A stamping die's two spring-loaded stripper plates come down on copper strip 2.5 mm thick. Buttons beside the strip must stop them level with its upper face, so that they neither tilt nor crush it.

- Twelve buttons a die, six under each stripper; 144 a year.
- Each stands in a die plate 25 mm thick, on a hard flat plate beneath. The strip lies on the die plate's upper face.
- The bore is 13 mm, widened to 15.5 mm over its lowest 5 mm. It is only drilled, and must not have to line up with anything.
- Twelve springs of 94 N/mm, pressed in by 10 mm, load the buttons: 94 x 10 = 940 N each. If a stripper tilts, one button may take all six springs, 5.6 kN.
- 50 blows a minute, in oil mist.
- An oily stripper must not lift a button out.

What counts here is height: 25 mm of die plate plus 2.5 mm of strip gives 27.5 mm, the same on all twelve. The buttons are turned from O1, hardened and ground, so that the blows do not shorten them.

The body is 12.8 mm across in the 13 mm bore. With 0.2 mm of play it stands freely on the plate below, and a drilled bore is good enough. A head of 15 x 4.8 mm sits in the widened part of the bore. It cannot pass the 13 mm hole, so the die plate holds the button down without a screw. The head is 0.2 mm lower than the widening is deep. A head of the full 5 mm has no such play: if it comes out 0.1 mm too high, or the widening 0.1 mm too shallow, it holds the die plate off the plate below, and the strip then lies 0.1 mm too high for the buttons to protect it. The lower head can rise by 0.2 mm but not come out, and the next blow sets it down again.

The upper edge has a 0.5 mm chamfer, which leaves a face 11.8 mm across, or 109 mm². Under 940 N that is 9 MPa. If one button has to take 5.6 kN it is 52 MPa, still little for hardened steel.

CAD program (build123d, mm):

```python
"""Stop button."""

from build123d import *

LOOSE = 0.2
STRIP_T = 2.5
DIE_T = 25
STOP_D = 13
STOP_HEAD_D = 15
HEAD_H = 5


def outline(points, radius=0, grow=0):
    """A polygon, grown all round; a third number at a corner is its own radius."""
    with BuildSketch(mode=Mode.PRIVATE) as sketch:
        Polygon(*[p[:2] for p in points], align=None)
        if grow:
            offset(amount=grow, kind=Kind.INTERSECTION)
        if radius:
            fillet(sketch.vertices(), radius)
        for x, y, r in (p for p in points if len(p) == 3):
            fillet(sketch.vertices().sort_by_distance((x, y, 0))[0], r)
    return sketch.sketch


def turned(*profile, mode=Mode.ADD):
    """Revolves a profile of (diameter, z) that is closed along the axis."""
    points = [(0, profile[0][1]), *[(d / 2, z) for d, z in profile if d], (0, profile[-1][1])]
    revolve(Plane.XZ * outline(points), Axis.Z, mode=mode)


def rod(d, z0, z1, low=0, high=0):
    """The profile of one diameter, with a chamfer at either end."""
    return list(dict.fromkeys([(d - 2 * low, z0), (d, z0 + low), (d, z1 - high), (d - 2 * high, z1)]))


with BuildPart() as button:
    head = HEAD_H - LOOSE  # lower than its room, so that it can't hold the die plate up
    turned(*rod(STOP_HEAD_D, 0, head), *rod(STOP_D - LOOSE, head, DIE_T + STRIP_T, high=0.5))

result = button.part
```
